- Holds a hip's output bearing in its housing, seals the output and stops the leg's swing. 240 a year, for left and right hips alike.
- Datum: housing's mounting face, z outward; angles from level.
- Bearing: outer ring 46 mm, top at z 2.
- Housing: 56 mm recess, floor z 1.2; ten M2.5 threads on a 51 mm circle from 18°, for screws with button heads 4.7 mm across and 1.4 mm high; 3 mm dowels on it at 0 and 180°.
- Turning output: 39 mm skirt with a 39 x 1.5 O-ring; underside at z 6.3. Two tracks in it, 5.8 wide at radius 22.5, reach up to z 18.5. Each has 6 mm buffers, z 6.5 to 18.5, 69.1° either side of its middle.
- The leg swings 51° each way about a middle 36° below level, which is +36° or −36° by hand of hip.
- Stop load: 21 N m.

Two lugs that rise into the output's tracks make the stops without any extra parts. A lug 8 mm wide meets a 6 mm buffer 18.1° before their centres would coincide, which leaves the 51° asked for. The buffer pushes square to the lug's flat side, 21.4 mm from the axis, so each lug takes 21 / (2 x 0.0214) = 491 N. At its root that is 60 MPa, easy for 7075-T6. The lugs are 4.9 mm thick in the 5.8 mm tracks and end 0.5 mm below the tracks' floor.

I turn the flange with a full ring and mill away all but the lugs. A land at z 2 presses on the bearing's outer ring, while the rim stays 0.1 mm off the housing, so the screws surely clamp the bearing.

The seal groove is 41.6 mm across and squeezes the O-ring by 13%. Screw heads sit in slots, below the top face at z 5.9. Two pairs of dowel holes, at +36° and −36° from the lugs, let one flange serve both hands.

CAD program (FreeCAD, mm):

```python
"""Bearing flange. Clamps the output bearing's outer ring and holds the seal; its lugs on X are the hip's stops.

z = 0 is the housing's mounting face. X runs through the lugs, and lies 36 degrees below level when fitted.
"""

import math
import FreeCAD as App
import Part
from FreeCAD import Vector

HIP_UP, HIP_DOWN = 15, 87         # stops above and below level
M25_CLEAR = 2.9
LEAD_IN = 0.4
DOWEL_CLEAR = 3.1
NOSE_FOOT_D = 63
MAIN_BEARING, MAIN_Z = (35, 46, 5), -3            # crossed roller ring: bore, outside, width
MAIN_TOP = MAIN_Z + MAIN_BEARING[2]               # neither thin ring is pressed: the flange clamps the outer, the turning output the inner
FLANGE_SEAT_D, FLANGE_SEAT_Z, FLANGE_GAP, FLANGE_TOP, FLANGE_EDGE = 56, 1.2, 0.1, 5.9, 1.2
FLANGE_BORE, FLANGE_CLAMP_D, FLANGE_RELIEF, FLANGE_PCD = 39.3, (42.4, 46.4), 0.3, 51
FLANGE_SCREW_COUNT, FLANGE_HEAD_W, FLANGE_HEAD_Z = 10, 5.6, 4.3
SEAL_GROOVE_D = 41.6
SEAL_GROOVE_W = 2
SEAL_Z = 4.1
STOP_R, LUG_T, LUG_W, LUG_TOP = 22.5, 4.9, 8, 18  # two lugs of the flange run between buffers in the turning output
STOP_MIDDLE = (HIP_DOWN - HIP_UP) / 2
PILOT_PLAY = 0.08


def polar(r, angle):
    return r * math.cos(math.radians(angle)), r * math.sin(math.radians(angle))


def heading(a, b):
    return math.degrees(math.atan2(b[1] - a[1], b[0] - a[0]))


def circle_of(r, count, start=0):
    return [polar(r, start + 360 * i / count) for i in range(count)]


FLANGE_SCREWS = circle_of(FLANGE_PCD / 2, FLANGE_SCREW_COUNT, 180 / FLANGE_SCREW_COUNT)
FLANGE_DOWEL_HOLES = [p for way in (-1, 1) for p in circle_of(FLANGE_PCD / 2, 2, way * STOP_MIDDLE)]    # a pair for either hand of hip


def half_section(points):
    """A closed outline of (radius, z), to revolve about Z."""
    corners = [Vector(r, 0, z) for r, z in points]
    return Part.Face(Part.makePolygon(corners + corners[:1]))


def radial_slot(inner, outer, width, z, angle=0):
    """A slot between two radii, which are those of its ends' centres."""
    h = width / 2
    a, b = Vector(inner, -h, z), Vector(outer, -h, z)
    c, d = Vector(outer, h, z), Vector(inner, h, z)
    outline = Part.Wire([
        Part.LineSegment(a, b).toShape(),
        Part.Arc(b, Vector(outer + h, 0, z), c).toShape(),
        Part.LineSegment(c, d).toShape(),
        Part.Arc(d, Vector(inner - h, 0, z), a).toShape(),
    ])
    return Part.Face(outline).rotated(Vector(0, 0, 0), Vector(0, 0, 1), angle)


def flange_section():
    bore, r, under, relief = FLANGE_BORE / 2, (FLANGE_SEAT_D - PILOT_PLAY) / 2, FLANGE_SEAT_Z + FLANGE_GAP, MAIN_TOP + FLANGE_RELIEF
    inner, outer, low, high = FLANGE_CLAMP_D[0] / 2, FLANGE_CLAMP_D[1] / 2, SEAL_Z - SEAL_GROOVE_W / 2, SEAL_Z + SEAL_GROOVE_W / 2
    return [(bore + LEAD_IN, FLANGE_TOP), (bore, FLANGE_TOP - LEAD_IN), (bore, high), (SEAL_GROOVE_D / 2, high), (SEAL_GROOVE_D / 2, low), (bore, low),
            (bore, relief), (inner, relief), (inner, MAIN_TOP), (outer, MAIN_TOP), (outer, under), (r, under), (r, FLANGE_TOP - FLANGE_EDGE),
            (r - FLANGE_EDGE, FLANGE_TOP)]


flange = half_section(flange_section()).revolve(Vector(0, 0, 0), Vector(0, 0, 1), 360)

lug_height = LUG_TOP - FLANGE_TOP
lugs = Part.makeCylinder(STOP_R + LUG_T / 2, lug_height, Vector(0, 0, FLANGE_TOP))
lugs = lugs.cut(Part.makeCylinder(STOP_R - LUG_T / 2, lug_height, Vector(0, 0, FLANGE_TOP)))
lugs = lugs.common(Part.makeBox(FLANGE_SEAT_D, LUG_W, lug_height, Vector(-FLANGE_SEAT_D / 2, -LUG_W / 2, FLANGE_TOP)))
flange = flange.fuse(lugs).removeSplitter()

for at in FLANGE_SCREWS:
    slot = radial_slot(FLANGE_PCD / 2, NOSE_FOOT_D / 2, FLANGE_HEAD_W, FLANGE_HEAD_Z, heading((0, 0), at))
    flange = flange.cut(slot.extrude(Vector(0, 0, LUG_TOP)))

holes = [Part.makeCylinder(M25_CLEAR / 2, LUG_TOP, Vector(x, y, 0)) for x, y in FLANGE_SCREWS]
holes += [Part.makeCylinder(DOWEL_CLEAR / 2, LUG_TOP, Vector(x, y, 0)) for x, y in FLANGE_DOWEL_HOLES]
flange = flange.cut(holes)

result = flange.removeSplitter()
Part.show(result)
```
